Beside the base of a dispensing robot, an energy chain rolls out and back, and a connector box stands behind it. One part carries both; 300 a year.

Datum: the first screw of the supporting shelf, on its top face. x runs outward, y to the rear.

- Shelf: 12 mm wide, M5 threads at x 0, y 0, 195, 390, 585 and 780. It ends at y 807.
- Chain: 93 mm wide, centred at x 41. Its foot takes M4 at x 8.5 and 73.5, y 303; its lower run lies forward to about y −80, and its links cannot sag below straight.
- Cable clamp: M4 at x −1 and 87, y 838.
- Box: open below, 100.1 mm wide inside, centred at x 43. M3 screws come in from both sides at y 856 and 952. Its rear wall's inner face is at y 970.5.
- M8 bolts below, at x −5, y −36 and 816, must be reachable from above.
- Load: about 20 N of chain and 30 N of leads at the rear.

Everything here asks for a long flat surface with threads in it, so I use 6061 flat bar, 100 x 10 mm, sawn to 1,018 mm, milled to width under the box, drilled, tapped and anodised. Folded sheet would be lighter, but would need nuts at every fixing.

The 10 mm thickness comes from the edges: the box's M3 screws enter there and keep 3.5 mm of metal above and below. It also lets the M5 heads sink 5.5 mm, so the chain rolls over nothing.

The width fills the box with 0.1 mm to spare. Bar can come over half a millimetre too wide for that, so from y 832 to the rear its edges are milled to 100 mm at most. The tray starts at y −48; the chain's last flat link reaches about 30 mm past that, held straight by its own stops. The rear ends 0.5 mm short of the box's rear wall. Behind the shelf 163 mm hang free. With 30 N at the end, the stress is 30 × 163 / 1,667 = 3 MPa.

Two 16 mm holes break through the inner edge above the M8 bolts, so the robot can be unbolted with the tray in place. The chain must first be rolled back, as its lower run can lie over the front bolt.

The part in FreeCAD (millimetres):

```python
"""Chain tray.

The origin is the middle of the front end, on the underside; x runs inward and y to the rear.
The brief's x is 43 - x here, and its y is y - 48.
"""

import FreeCAD as App
import Part
from FreeCAD import Vector

AXES = {"+X": Vector(1, 0, 0), "-X": Vector(-1, 0, 0), "+Z": Vector(0, 0, 1)}
PITCH = {3: 0.5, 4: 0.7, 5: 0.8, 6: 1, 12: 1}
CLEARANCE = {3: 3.4, 4: 4.5, 5: 5.5, 6: 6.6, 8: 9}
COUNTERBORE = {3: 6, 4: 8, 5: 9.5, 6: 11, 8: 14}
POINT = 0.18  # length of a 140 degree drill's point, in diameters
LEAD_IN = 0.5


def tapped(d, depth, up, at, through=False):
    steps = [(d, 0), (d, depth)]
    if not through:
        drill_d, drill_depth = d - PITCH[d], depth + 3 * PITCH[d]
        steps += [(drill_d, depth), (drill_d, drill_depth), (0, drill_depth + POINT * drill_d)]
    return up, at, steps


def clear(d, depth, up, at, sink):
    return up, at, [(COUNTERBORE[d], 0), (COUNTERBORE[d], sink), (CLEARANCE[d], sink), (CLEARANCE[d], depth)]


def grid(xs, ys, zs):
    return [Vector(x, y, z) for x in xs for y in ys for z in zs]


def row(first, step, count):
    return [first + step * k for k in range(count)]


def pair(size, middle=0):
    return [middle - size / 2, middle + size / 2]


DRIVE_PLATE_L = 920
DRIVE_MOUNT = (98, DRIVE_PLATE_L - 68)
TRAY_X, TRAY_W, TRAY_Y, TRAY_T = -97, 100, 22, 10
TRAY_L = 1018
TRAY_SCREW_X, TRAY_SCREW_YS, TRAY_ACCESS = -54, row(70, 195, 5), 16
CHAIN_SCREW_INSET = 14
FIXED_SCREW = 21
Y_CHAIN = {"width": 93, "origin": (-95, 352)}


def chain_screws(chain):
    return pair(chain["width"] - 2 * CHAIN_SCREW_INSET)


BOX_L = 140
BOX_SCREW_YS = (24, 120)
BOX_Y = TRAY_Y + TRAY_L - BOX_L + 2
CLAMP_T = 12
CLAMP_SCREWS = 88
TRAY_HOLES = {
    "shelf": clear(5, TRAY_T, "+Z", grid([TRAY_SCREW_X - TRAY_X], [y - TRAY_Y for y in TRAY_SCREW_YS], [TRAY_T]), 5.5),
    "chain": tapped(4, TRAY_T, "+Z", grid([Y_CHAIN["origin"][0] - TRAY_X + x for x in chain_screws(Y_CHAIN)],
                                          [Y_CHAIN["origin"][1] + FIXED_SCREW - TRAY_Y], [TRAY_T]), True),
    "clamp": tapped(4, TRAY_T, "+Z", grid(pair(CLAMP_SCREWS), [BOX_Y + CLAMP_T / 2 - TRAY_Y], [TRAY_T]), True),
    **{side: tapped(3, 8, up, grid([x], [BOX_Y - TRAY_Y + y for y in BOX_SCREW_YS], [TRAY_T / 2]))
       for side, up, x in (("box left", "-X", -TRAY_W / 2), ("box right", "+X", TRAY_W / 2))}}
TRAY_NOTCHES = grid([-DRIVE_MOUNT[0] / 2 - TRAY_X], pair(DRIVE_MOUNT[1], DRIVE_PLATE_L / 2 - TRAY_Y), [TRAY_T])


def bore(part, up, at, steps):
    """Cuts a stepped round hole: (diameter, depth) corners from its mouth inward."""
    inward = AXES[up] * -1
    for spot in at:
        for (d1, z1), (d2, z2) in zip(steps, steps[1:]):
            if z1 == z2:
                continue
            base = spot + inward * z1
            if d1 == d2:
                tool = Part.makeCylinder(d1 / 2, z2 - z1, base, inward)
            else:
                tool = Part.makeCone(d1 / 2, d2 / 2, z2 - z1, base, inward)
            part = part.cut(tool)
    return part


def drill(part, table):
    for up, at, steps in table.values():
        part = bore(part, up, at, steps)
    return part


part = Part.makeBox(TRAY_W, TRAY_L, TRAY_T, Vector(-TRAY_W / 2, 0, 0))
part = part.makeChamfer(LEAD_IN, [e for e in part.Edges if e.CenterOfMass.z > TRAY_T - 0.01])
part = bore(part, "+Z", TRAY_NOTCHES, [(TRAY_ACCESS, 0), (TRAY_ACCESS, TRAY_T)])  # to reach the M8 bolts below
part = drill(part, TRAY_HOLES)

result = part
Part.show(result)
```
